This is the outer shell of the right-hand track-like pod of a small toy robot; it closes the pod, covers a driven wheel and an idler, and holds the outer ends of their shafts. Measured from the floor under the robot's centre (X outward, Y backward, Z up), it meets the base's 2 mm rim at X 39, which spans Y -51.5 to 39.2 and Z 4 to 57.2 and has a rebate inside and a notch down its front slope in to X 35, and four 4.8 mm bosses for 2.3 mm screws at (Y, Z) (-31, 47.4), (30.8, 38.5) and (31.7, 13.1), ending at X 39, and (-42.8, 12.2), ending at X 46.2. From the base's floor a guard 26 mm wide (Y -3.2 to 22.8, Z 4 to 6) reaches out through the rim to X 44.2, beside the tyre. The wheel (37 mm tyre, X 45.4 to 53.3) turns on a 2.5 mm axle at (9.8, 18) that ends at X 55.5 and carries up to 5 N, the idler (13 mm, X 39.3 to 45.3) on a 2 mm pin at (-35.3, 6.5) that ends at X 49, no gap at the wheel may admit a 5 mm rod, and 100,000 are needed a year.

At 100,000 a year, a visible shell that children drop is injection moulded in ABS. It is a tub with 2 mm walls, drawn along X. A lip of half the wall's thickness enters the base's rebate and lines up the seam, and a tongue fills the notch on the front slope.

Screws sit in wells 4.8 mm wide with 1.6 mm floors. The toe's well stops at X 46.2, outboard of the idler: its 7.2 mm tube would cut into the idler's circle, while the base's slim boss passes it.

The axle sits 2 mm deep in a 5.5 mm boss that ends 0.2 mm from the wheel. The floor's opening clears a 36 mm unstretched tyre by 1.2 mm, and its edges lean 3.5 degrees because the mould's halves shut on each other there. Inboard of the tyre the base's guard fills the opening to 1.2 mm from the tyre and less than 3.5 mm from the opening's edges, which keeps out the 5 mm rod. A 38 mm circle hollows the side of the heel's well, so the stretched tyre runs free. The raised hub, its cap and the panel lines are styling.

CAD program (build123d, mm):

```python
"""Pod shell right.

The origin is the brief's, but X here is the brief's Y, and Y the brief's Z. The shell is drawn
with Z outward, as the left one, and mirrored at the end, so that the result's outward is -Z.
"""

import math
from functools import cache
from build123d import *

WALL = 2
RIB = 1.2
DRAFT = 1
FINE_DRAFT = 0.6
SHUT_OFF = 3.5  # the lean of an opening's edge, where the mould's halves shut on each other
LIP_HEIGHT = 1.2
BOSS_D = 4.8
CLEAR_D = 2.6
WELL_D, WELL_FLOOR = 4.8, 1.6
BASE_TOP = 57.2
POD_TONGUE = 35
POD_SEAM = 39
POD_OUTER = 57.5
POD_BOTTOM, POD_FRONT, POD_EDGE = 4, -51.5, 3
SLOPE_TOP, SLOPE_FOOT = (-26.5, BASE_TOP), (POD_FRONT, 37)
POD_OUTLINE = [(POD_FRONT, POD_BOTTOM, 10), (41, POD_BOTTOM, 19), (37.5, 42, 8), (24.5, BASE_TOP, 7), (*SLOPE_TOP, 10), (*SLOPE_FOOT, 10)]
POD_SCREWS = [(-31, 47.4), (-42.8, 12.2), (30.8, 38.5), (31.7, 13.1)]
POD_GROOVE = [(-40.2, 40.2), (-27, 51.4), (16.6, 51.4), (23.6, 45), (25.4, 37.6), (-42.4, 37.6), (-46.6, 34), (-46.6, 23)]
POD_PANEL = [(-6, 39.8), (16.2, 39.8), (10, 48), (-6, 48)]
GROOVE_WIDTH, GROOVE_DEPTH = 1, 0.4
HUB_RELIEF = [(-38.5, 32, 4), (-44.5, 24.5, 4), (-37.5, 11, 4), (-34.5, 7.2, 3.5), (-15, 7.2, 3.5), (-11, 22.5, 5), (14, 23, 1.6), (14, 32, 1.6)]
HUB_CAP = [(-33.5, 28, 2.5), (-38.5, 21.5, 2.5), (-32.5, 11, 2.5), (-19, 11, 2.5), (-15, 19, 2.5), (-21, 28, 2.5)]
HUB_HEIGHT, HUB_BEVEL, HUB_RIM, HUB_SINK, HUB_CAP_HEIGHT, HUB_CAP_BEVEL = 4, 0.9, 1, 1.2, 1.6, 2.6
PIN_D, PIN_LENGTH = 2, 14
AXLE_D, AXLE_LENGTH, AXLE_Y, AXLE_FOOT = 2.5, 28, 9.8, 27.5  # it stands still, held at both ends
TYRE_D = 36
TYRE_WIDTH = 7
WHEEL_Z = 45.4
WHEEL_ROOM = 1.2
WHEEL_WIDTH = TYRE_WIDTH + 0.9
TYRE_ROOM_D = 38  # the tyre grows on its rim, so the side of the heel's screw well is hollowed
IDLER_D, IDLER_WIDTH, IDLER_Y = 13, 6, -35.3


def slope(degrees):
    return math.tan(math.radians(degrees))


def rect(x0, x1, y0, y1, radius=0):
    return [(x0, y0, radius), (x1, y0, radius), (x1, y1, radius), (x0, y1, radius)]


def outline(corners, z=0, inset=0):
    """A closed wire of lines and arcs at height z, moved inward by inset."""
    points = [Vector(c[0], c[1], z) for c in corners]
    ways = [(b - a).normalized() for a, b in zip(points, points[1:] + points[:1])]
    hand = math.copysign(1, sum(a.cross(b).Z for a, b in zip(points, points[1:] + points[:1])))
    runs = []
    for corner, point, before, after in zip(corners, points, ways[-1:] + ways, ways):
        point = point + Vector(0, 0, hand).cross(before + after) * (inset / (1 + before.dot(after)))
        if len(corner) < 3 or not corner[2]:
            runs.append([point])
            continue
        turn = math.atan2(before.cross(after).Z, before.dot(after))
        radius = max(corner[2] - inset * math.copysign(1, turn * hand), 0.3)
        reach, sag = radius * math.tan(abs(turn) / 2), radius * (1 / math.cos(turn / 2) - 1)
        runs.append([point - before * reach, point + (after - before).normalized() * sag, point + after * reach])
    edges = []
    for run, following in zip(runs, runs[1:] + runs[:1]):
        edges += [Edge.make_three_point_arc(*run)] if len(run) > 1 else []
        edges.append(Edge.make_line(run[-1], following[0]))
    return Wire(edges)


def stepped(corners, levels):
    """An outline drawn through levels of (z, inset)."""
    return Solid.make_loft([outline(corners, z, inset) for z, inset in levels], ruled=True)


def prism(corners, z0, z1, inset=0, draft=FINE_DRAFT):
    """An outline drawn from z0 to z1, narrowing by the draft."""
    if not draft:
        return Solid.extrude(Face(outline(corners, z0, inset)), (0, 0, z1 - z0))
    return stepped(corners, [(z0, inset), (z1, inset + abs(z1 - z0) * slope(draft))])


def plate(corners, z0, z1, inset=0):
    return prism(corners, z0, z1, inset, 0)


def block(x0, x1, y0, y1, z0, z1):
    return plate(rect(x0, x1, y0, y1), z0, z1)


def rib(corners, z0, z1):
    """A drafted rib from its root z0 to its tip z1, where it has that outline."""
    return prism(corners, z0, z1, -abs(z1 - z0) * slope(FINE_DRAFT))


def strip(a, b, width):
    side = Vector(a[1] - b[1], b[0] - a[0]).normalized() * (width / 2)
    return [(p[0] + k * side.X, p[1] + k * side.Y) for p, k in ((a, 1), (a, -1), (b, -1), (b, 1))]


def groove(path, top, width=GROOVE_WIDTH):
    """A panel line along a path, in the face at height top."""
    ways = [(Vector(b) - Vector(a)).normalized() for a, b in zip(path, path[1:])]
    sides = [Vector(0, 0, 1).cross(a + b) * (width / 2 / (1 + a.dot(b))) for a, b in zip(ways[:1] + ways, ways + ways[-1:])]
    left, right = ([(p[0] + k * s.X, p[1] + k * s.Y) for p, s in zip(path, sides)] for k in (1, -1))
    return plate(left + right[::-1], top - GROOVE_DEPTH, top + 0.5)


def tub(corners, z0, z1, edge, inset=0, draft=DRAFT):
    """A drafted body from its rim z0 to its floor z1, whose edge is rounded; with inset, the room inside."""
    z1 -= math.copysign(inset, z1 - z0)
    return rounded_at(prism(corners, z0, z1, inset, draft), z1, edge - inset)


def rounded_at(body, z, radius):
    return body.fillet(radius, body.edges().filter_by_position(Axis.Z, z - 0.01, z + 0.01))


def peg(at, d, z0, z1, draft=FINE_DRAFT):
    """A round boss or core pin from its root z0 to its tip z1, where it is d across."""
    plane = Plane((*at, z0), x_dir=(1, 0, 0), z_dir=(0, 0, z1 - z0))
    if not draft:
        return Solid.make_cylinder(d / 2, abs(z1 - z0), plane)
    return Solid.make_cone(d / 2 + abs(z1 - z0) * slope(draft), d / 2, abs(z1 - z0), plane)


def turned(profile, at=(0, 0)):
    """A profile of (radius, z) revolved about Z."""
    return Pos(*at) * Solid.revolve(Face(Plane.XZ * outline(profile)), 360, Axis.Z)


def within(body, features):
    """Ribs and bosses, trimmed to stay under the skin."""
    return [solid for feature in features for solid in (feature & body).solids()]


def lip(corners, z, way):
    """The inner half of a wall, carried past the seam at z."""
    return plate(corners, z - way * 0.5, z + way * LIP_HEIGHT, WALL / 2 + 0.05) - plate(corners, z - way, z + way * 2, WALL - 0.03)


def bore(at, mouth, bottom, d, taper=0.02):
    """A cored hole with a lead-in, d across at its mouth; its radius falls by taper."""
    lead = math.copysign(0.3, bottom - mouth)
    return turned([(0, mouth), (d / 2 + 0.3, mouth), (d / 2, mouth + lead), (d / 2 - taper, bottom), (0, bottom)], at)


def ties(corners, inset, places, z0, z1, width):
    """Webs from screw bosses to the nearest wall."""
    rim = outline(corners, 0, inset)
    return [rib(strip(at, tuple(rim.closest_points(Vertex(*at, 0))[0]), width), z0, z1) for at in places]


def well_tube(at, root, end):
    return peg(at, WELL_D + 2 * RIB, root, end)


def well(at, mouth, end):
    """The counterbore and hole for a screw that leaves its moulding at end."""
    way = math.copysign(1, mouth - end)
    seat = end + way * WELL_FLOOR
    return turned([(0, end - way * 2), (CLEAR_D / 2, end - way * 2), (CLEAR_D / 2, seat), (WELL_D / 2, seat),
        (WELL_D / 2 + abs(mouth - seat) * slope(FINE_DRAFT), mouth), (0, mouth)], at)


AXLE_AT, IDLER_AT = (AXLE_Y, TYRE_D / 2), (IDLER_Y, IDLER_D / 2)
POD_STATIONS = [(at, POD_SEAM + (IDLER_WIDTH + 1.2 if at[0] < IDLER_Y else 0)) for at in POD_SCREWS]  # the toe's slim boss reaches past the idler


@cache
def pod_body(inset=0):
    return tub(POD_OUTLINE, POD_SEAM, POD_OUTER, POD_EDGE, inset, FINE_DRAFT)


def pod_tongue(grow=0, flare=0):
    """On the front slope the pod shell reaches in to POD_TONGUE, to fill the base's notch. Here grow and flare stay 0."""
    top, foot = Vector(SLOPE_TOP), Vector(SLOPE_FOOT)
    down = (foot - top).normalized()
    tip, root, sections = POD_TONGUE - grow, POD_SEAM + 0.4, []
    for z in (root, tip):
        ends, out = (z - POD_SEAM) * slope(SHUT_OFF) + grow, (z - tip) * slope(flare)
        inward = Vector(0, 0, 1).cross(down) * (WALL / 2 - grow - out / 2)
        width = WALL + 4 * grow + out - 0.02 - 2 * (root - z) * slope(FINE_DRAFT)
        sections.append(outline(strip(tuple(top + down * (3.8 - ends) + inward), tuple(foot - down * (5 - ends) + inward), width), z))
    return Solid.make_loft(sections, ruled=True)


def wheel_openings():
    """In the pod's floor, for the tyre and the idler."""
    below = block(-60, 60, -5, POD_BOTTOM + 4.5, 30, 60)
    return [peg(AXLE_AT, TYRE_D + 2 * WHEEL_ROOM, POD_SEAM - 2, WHEEL_Z + TYRE_WIDTH + 1.9, SHUT_OFF) & below,
        peg(IDLER_AT, IDLER_D + 2 * WHEEL_ROOM, POD_SEAM - 2, POD_SEAM + IDLER_WIDTH + 0.7, SHUT_OFF) & below]


def under_hub(grow=0):
    return stepped(HUB_RELIEF, [(POD_OUTER - WALL - 0.2, 1.6 - grow), (POD_OUTER + HUB_HEIGHT - HUB_SINK - WALL + grow, 2.6 - grow)])


@cache
def make_pod_shell_left():
    hub_top, idler_end, axle_end = POD_OUTER + HUB_HEIGHT, POD_SEAM + IDLER_WIDTH + 0.7, WHEEL_Z + WHEEL_WIDTH + 0.2
    hub_floor, cap_top = hub_top - HUB_SINK, hub_top + HUB_CAP_HEIGHT
    with BuildPart() as part:
        add([pod_body(), stepped(HUB_RELIEF, [(POD_OUTER - 0.2, -0.1), (hub_top, HUB_BEVEL)])])
        add(stepped(HUB_RELIEF, [(hub_top + 0.1, HUB_BEVEL + HUB_RIM), (hub_floor, HUB_BEVEL + HUB_RIM + 0.5)]), mode=Mode.SUBTRACT)
        add(stepped(HUB_CAP, [(hub_floor - 0.2, -0.2), (cap_top, HUB_CAP_BEVEL)]))
        add([pod_body(WALL), under_hub(), stepped(HUB_CAP, [(hub_floor - WALL - 0.2, 0.8), (cap_top - WALL, HUB_CAP_BEVEL + 0.8)])], mode=Mode.SUBTRACT)
        add([lip(POD_OUTLINE, POD_SEAM, -1), pod_tongue()])
        add(wheel_openings(), mode=Mode.SUBTRACT)
        stations = [shape for at, end in POD_STATIONS for shape in (well_tube(at, POD_OUTER, end), *ties(POD_OUTLINE, WALL / 2, [at], POD_OUTER, end, 3))]
        add(within(pod_body(WALL / 2), [*stations, peg(IDLER_AT, BOSS_D, POD_OUTER, idler_end), peg(AXLE_AT, AXLE_D + 3, POD_OUTER, axle_end)]))
        add([well(at, hub_top, end) for at, end in POD_STATIONS], mode=Mode.SUBTRACT)
        add(peg(AXLE_AT, TYRE_ROOM_D, POD_SEAM - 2, WHEEL_Z + WHEEL_WIDTH), mode=Mode.SUBTRACT)
        add([bore(IDLER_AT, idler_end, POD_SEAM + PIN_LENGTH - 3.8, PIN_D + 0.1),
             bore(AXLE_AT, axle_end, AXLE_FOOT + AXLE_LENGTH + 0.2, AXLE_D + 0.1)], mode=Mode.SUBTRACT)
        add([groove(POD_GROOVE, POD_OUTER), plate(POD_PANEL, POD_OUTER - GROOVE_DEPTH, POD_OUTER + 1)], mode=Mode.SUBTRACT)
    return part.part


make = make_pod_shell_left

with BuildPart() as part:
    add(make())
    mirror(about=Plane.XY, mode=Mode.REPLACE)

result = part.part
```
